At 24,000 rpm, this wheel must draw 2 l/s of damp air at about 3 kPa through a window robot's wiping cloths, for no more than 10 mN m. Heights are in mm from the glass. Its motor is above: a 3.17 mm shaft reaches down to z 35, with a 3.35 mm knurl from z 36.5 to 42.5, and turns anticlockwise seen from the motor. Below, a flat shroud 65.6 across with a 19 mm inlet closes the wheel, between z 31 and 32.4. The housing leaves a radius of 34.5 and a ceiling at z 45. The yearly need is 100,000, and each fan is balanced after assembly.

Pressure comes from tip speed. Blades 64 mm across reach 0.032 x 2513 = 80 m/s, which should give 3 kPa; this is an estimate to be tested.

A closed wheel can't be drawn from a simple mould, so the blades and back plate are moulded as one and the shroud is welded on. PA6-GF30 has ample strength: a free rim at 82 m/s would see about 1360 x 82² = 9 MPa.

Nine blades curve backward against the rotation. They are 1.4 mm thick at the plate and 1.1 mm at their ends, which gives draft. The ends reach 0.5 mm into the shroud, for centring and welding.

The bore is 0.03 mm under the shaft's size and blind, so the shaft's tip on its floor sets the height. The knurl bites into the hub. A raised ring on the back plate, 0.8 mm high, is there to be drilled for balance. The melt enters at the hub, so that it spreads evenly.

The part in FreeCAD (millimetres):

```python
"""Impeller. Blade tips at 80 m/s give 3.7 kPa without loss, and 3 kPa with the 2 l/s that leak through the cloths; that takes 22 W at the shaft.
Once it is welded and pressed on, the fan is balanced to G6.3 by drilling the land on the back plate."""

import math
import FreeCAD as App
import Part
from FreeCAD import Vector

IMPELLER_R = 32.8
BLADES = 9
BLADE_SPINE = [(11.6, 0), (21.5, 36), (31.4, 53)]  # radius, and angle behind the nose
SHROUD_Z, BACK_Z, IMPELLER_T, BLADE_SEAT, LAND_R, LAND_H = 31, 40, 1.4, 0.5, 29.5, 0.8
BLADE_Z, HUB_TOP = SHROUD_Z + IMPELLER_T - BLADE_SEAT, BACK_Z + 3.5
FAN_SHAFT = 3.17
FAN_SHAFT_Z = 35


def polar(r, angle):
    return r * math.cos(math.radians(angle)), r * math.sin(math.radians(angle))


def lean(height, draft):
    return abs(height) * math.tan(math.radians(draft))


def turned(points):
    """A profile of (radius, z) points, revolved about the z axis."""
    corners = [Vector(r, 0, z) for r, z in points]
    profile = Part.Face(Part.makePolygon(corners + corners[:1]))
    return profile.revolve(Vector(0, 0, 0), Vector(0, 0, 1), 360)


def ring(inner, outer, z0, z1, draft=0):
    """A round wall between two radii at z0, thinning toward z1."""
    less = lean(z1 - z0, draft)
    return turned([(inner, z0), (outer, z0), (outer - less, z1), (inner + less, z1)])


def mouth(z, d, way, size=0.4):
    """Lead-in chamfer for a hole that runs from z in the direction way (1 up, -1 down)."""
    return turned([(0, z), (d / 2 + size, z), (d / 2 - 0.1, z + way * (size + 0.1)), (0, z + way * (size + 0.1))])


def blade_section(points, half, z):
    """The outline of a blade at height z: an arc through three points, half thick to each side, with round ends."""
    first, middle, last = [Vector(x, y, z) for x, y in points]
    spine = Part.Arc(first, middle, last).toShape()
    centre = spine.Curve.Center

    def beside(point, distance):
        return point + (point - centre).normalize() * distance

    nose = first - spine.tangentAt(spine.FirstParameter) * half
    tail = last + spine.tangentAt(spine.LastParameter) * half
    return Part.Wire([
        Part.Arc(beside(first, half), beside(middle, half), beside(last, half)).toShape(),
        Part.Arc(beside(last, half), tail, beside(last, -half)).toShape(),
        Part.Arc(beside(last, -half), beside(middle, -half), beside(first, -half)).toShape(),
        Part.Arc(beside(first, -half), nose, beside(first, half)).toShape(),
    ])


def blades(*sections):
    """The backward-curved blades, between two sections of half thickness and height."""
    solids = []
    for k in range(BLADES):
        points = [polar(r, k * 360 / BLADES - back) for r, back in BLADE_SPINE]
        solids.append(Part.makeLoft([blade_section(points, half, z) for half, z in sections], True, True))
    return solids


back = BACK_Z + IMPELLER_T
plate = Part.makeCylinder(IMPELLER_R, IMPELLER_T, Vector(0, 0, BACK_Z))
land = ring(LAND_R, IMPELLER_R - 0.5, back, back + LAND_H, draft=10)
hub = turned([(0, BLADE_Z), (1, BLADE_Z), (3, FAN_SHAFT_Z), (4, BACK_Z), (3.6, BACK_Z + 2), (3.4, HUB_TOP), (0, HUB_TOP)])
impeller = plate.multiFuse([land, hub] + blades((0.7, BACK_Z), (0.55, BLADE_Z))).removeSplitter()

# the shaft stops on the floor of the bore
bore = Part.makeCylinder((FAN_SHAFT - 0.03) / 2, HUB_TOP - FAN_SHAFT_Z, Vector(0, 0, FAN_SHAFT_Z))
impeller = impeller.cut(bore)
impeller = impeller.cut(mouth(HUB_TOP, FAN_SHAFT - 0.03, -1))

result = impeller.removeSplitter()
Part.show(result)
```
